Hard drives near a server fan lose speed when it shakes them, so the fan hangs in its carrier on eight elastic links, four at each face.

- Fan: about 0.1 kg, running at up to 250 turns a second. At most a tenth of its shake may pass, so it must hang at 75 Hz or lower.
- Fan side: a flange 3.5 mm thick with a 4.5 mm hole, free behind.
- Carrier side: a wall 1.2 mm thick with a 3.8 mm hole, at the bottom of a recess 4.3 mm deep and 6.8 mm wide at its floor. At two of the eight, a rib about 1 mm wide crosses the recess 2.5 mm above its floor, and a slot of 1.2 x 5.4 mm crosses the hole.
- Gap between flange and wall: 1 mm, which must stay open.
- Load: about 2 N of thrust along the axis and 1 N of weight across it, shared by the links.
- Air at 40 °C, five years.
- No loose fasteners; 1.6 million a year.

At 75 Hz or less the link has to be soft in shear, yet hold itself in two holes. Silicone does both and keeps its spring when warm.

A 3.8 mm stalk runs free through the gap and most of the flange's hole. I estimate 1.3 N/mm sideways for each, so eight give √(10,400 / 0.1) / 2π ≈ 51 Hz, to be tested.

A barb of 5.6 mm grips behind the 4.5 mm hole, and a short 4.5 mm band centres the pin in it. At the other end a 5 mm head, 1.1 mm thick, sits in the recess. Between barb and head the pin measures 5.5 mm, while flange, gap and wall add up to 5.7 mm. The 0.2 mm of stretch takes out rattle.

It is transfer moulded and parted through its axis, which frees both barb and head. The head's outer edge is rounded.

The barb has to be drawn through a 4.5 mm hole and the head through one of 3.8 mm. Each is over 1 mm wider than its hole, and without a tail there is nothing to pull it by. So each end has a tail 18 mm long, which narrows from 3.8 mm to 2 mm over its first 3.8 mm and to 1 mm at its tip. The carrier's wall and recess take up 5.5 mm of it, which leaves 12.5 mm to pull on. Both tails are cut off once the pin is in.

The model, in CadQuery:

```python
"""Damping pin. As moulded, with the tails that are cut off once it is fitted. The stalk is free in the gap and in most of the flange's hole."""

import cadquery as cq

HOLE = 4.5
FLANGE = 3.5
POST_H, DAMPER_GAP = 5.5, 1
RECESS_H = 4.3
HEAD_D = 5
HEAD_H = 1.1
NECK_D = 3.8
BAND_L = 1.2
BARB_D = 5.6
BARB_L = 2
STRETCH = 0.2
TAIL_D = 2
TAIL_L = 18

seat, back = DAMPER_GAP + POST_H - RECESS_H, STRETCH - FLANGE
pin = (
    cq.Workplane("XZ")
    .polyline([
        (0, back - BARB_L), (NECK_D / 2, back - BARB_L), (BARB_D / 2, back - 0.4), (BARB_D / 2, back), (HOLE / 2, back),
        (HOLE / 2, back + BAND_L - 0.3), (NECK_D / 2, back + BAND_L), (NECK_D / 2, seat), (HEAD_D / 2, seat),
        (HEAD_D / 2, seat + HEAD_H), (0, seat + HEAD_H),
    ])
    .close()
    .revolve(360, (0, 0, 0), (0, 1, 0))
    .faces(">Z").edges().fillet((HEAD_D - NECK_D) / 2)
)

# Moulded on both ends: it draws the barb through the flange and the head through the carrier's wall
tail = (
    cq.Workplane("XZ")
    .polyline([(0, 0), (NECK_D / 2, 0), (TAIL_D / 2, NECK_D), (TAIL_D / 4, TAIL_L), (0, TAIL_L)])
    .close()
    .revolve(360, (0, 0, 0), (0, 1, 0))
)
head_tail = tail.translate((0, 0, seat + HEAD_H))
barb_tail = tail.rotate((0, 0, 0), (1, 0, 0), 180).translate((0, 0, back - BARB_L))

result = pin.union(head_tail).union(barb_tail)
```
